A drone's battery pack is strapped down on a metal tray. Something must lie between them that grips the pack and keeps it from fretting.
- Tray: flat, 104 x 216 mm and 2 mm thick. Datum: its middle.
- The tray's slots reach 38 mm to each side of the centreline and 93 mm toward each end.
- Four pegs under the pack, 17.4 mm across and 4.5 mm long, must still pass right through the tray's slots. They stand at x ±12, y -60 and 84.
- Straps pass through notches that start 50 mm from the centreline. A rubber guard on each notch's edge reaches 2.7 mm inward over the tray, and stands 0.8 mm above it.
- The pack weighs 2.4 kg, and a hard landing brings 10 g.
- Outdoors, salt spray. 120 a year.

EPDM sheet grips, and it stands weather and salt. It is cut on the laser, which needs no die.

The pegs set the thickness. Of their 4.5 mm, 2 mm must fill the tray, so the pad may be 2.5 mm at most. At 1.5 mm the pegs still stand 1 mm out below.

The shape is a closed frame, 94 x 210 mm outside and 10 mm wide. Its outer edge stops 3 mm short of the strap notches, and so 0.3 mm short of their guards. The inside is open, so the pegs and nearly all of the slots stay clear, and the pack rests near its edges, where it can't rock. In a 10 g landing 235 N on 5,680 mm² is only 0.04 MPa, so the narrow frame is ample. The corners have 4 mm radii, and adhesive holds the pad on the tray.

The part in CadQuery (millimetres):

```python
"""Tray pad. The tray's middle lies at y = 23, and its upper face at z = 0."""

import cadquery as cq

TRAY_PAD_T = 1.5
TRAY_HALF, TRAY_FRONT, TRAY_REAR = 52, -85, 131
TRAY_MID = (TRAY_FRONT + TRAY_REAR) / 2

outer = (
    cq.Workplane("XY", origin=(0, TRAY_MID, 0))
    .rect(2 * TRAY_HALF - 10, TRAY_REAR - TRAY_FRONT - 6)
    .extrude(TRAY_PAD_T)
    .edges("|Z")
    .fillet(4)
)
inner = (
    cq.Workplane("XY", origin=(0, TRAY_MID, 0))
    .rect(2 * TRAY_HALF - 30, TRAY_REAR - TRAY_FRONT - 26)
    .extrude(TRAY_PAD_T)
    .edges("|Z")
    .fillet(4)
)
pad = outer.cut(inner)

result = pad
```
